We need the visible top skin of a round floor robot, 60,000 a year. It covers a flat plastic deck and gets wiped, scratched and splashed. Take the deck's centre as datum, y forward.

- The deck is flat to radius 145, but ends at 138.1 where the tank lies.
- Ahead, a bumper's inner edge lies at radius 146.5 and moves back 4 mm in a knock.
- At the rear, within 53 degrees either side, a removable tank has a raised shoulder from radius 139.2 outward. It slides out rearward.
- A release button, 44.2 wide with 6.1 corners, has its front edge at y = -126.9 and runs out to the rear. It moves vertically.
- A trim ring's spigot, 21.4 by 41.4 with 7.7 corners, is centred at (0, 102) and reaches down 2 mm to the deck. Its flange covers 26 by 50.

Nothing may rise more than 4 mm above the deck.

The part is flat and its outline does all the work, so I die-cut it from polycarbonate sheet. Hard-coated sheet resists wiping, and colour printed on its back can't wear off. Adhesive holds it over the whole deck, without screw heads on top.

The sheet is 2 mm thick, so the trim's spigot is located over its full depth. The outer radius is 142. The bumper comes back to 146.5 - 4 = 142.5, which leaves 0.5 mm in a full knock. Over the tank the edge steps in to 138.5, 0.7 mm short of the shoulder.

The button's notch is 45.2 wide with its front at y = -126.4, which gives 0.5 mm all round, so the button can't rub. The trim's hole is 21.6 by 41.6, only 0.1 mm clear a side, because it positions the ring. The ring's flange hides that cut edge.

CAD program (CadQuery, mm):

```python
"""Lid. z is measured from the ground under the robot, so the deck's centre lies at (0, 0, 74)."""

import math
import cadquery as cq

FAR = 200  # beyond the rim
DECK = 74
TOP = 76
LID_R, LID_REAR_R = 142, 138.5
KEY_Y = 102
KEY_W = 18
KEY_L = 38
BAY_ANGLE = 53  # of each side face from the rear
BAY_FRONT = -33
BAY_HALF = 97.6
RELEASE_HALF = 22
RELEASE_Y = -127


def deck_plane():
    return cq.Workplane("XY", origin=(0, 0, DECK))


def centred(w, h, r, at=(0, 0)):
    return deck_plane().center(*at).rect(w, h).extrude(TOP - DECK).edges("|Z").fillet(r)


def discs(d):
    return deck_plane().circle(d / 2).extrude(TOP - DECK)


def bay():
    """The bay from above: parallel sides, then radial faces."""
    along = lambda x: (x, -x / math.tan(math.radians(BAY_ANGLE)))
    right = [(BAY_HALF, BAY_FRONT), along(BAY_HALF), along(FAR - 20), (FAR - 20, -FAR)]
    points = right + [(-x, y) for x, y in right[::-1]]
    return deck_plane().polyline(points).close().extrude(TOP - DECK)


def release(play=0):
    front = RELEASE_Y + play
    return centred(2 * (RELEASE_HALF + play), front + FAR, 6 + play, (0, (front - FAR) / 2))


def key(play=0):
    return centred(KEY_W + 2 * play, KEY_L + 2 * play, 6 + play, (0, KEY_Y))


lid = (
    discs(2 * LID_R)
    .cut(bay().cut(discs(2 * LID_REAR_R)))
    .cut(release(0.6))
    .cut(key(1.8))
)

result = lid
```
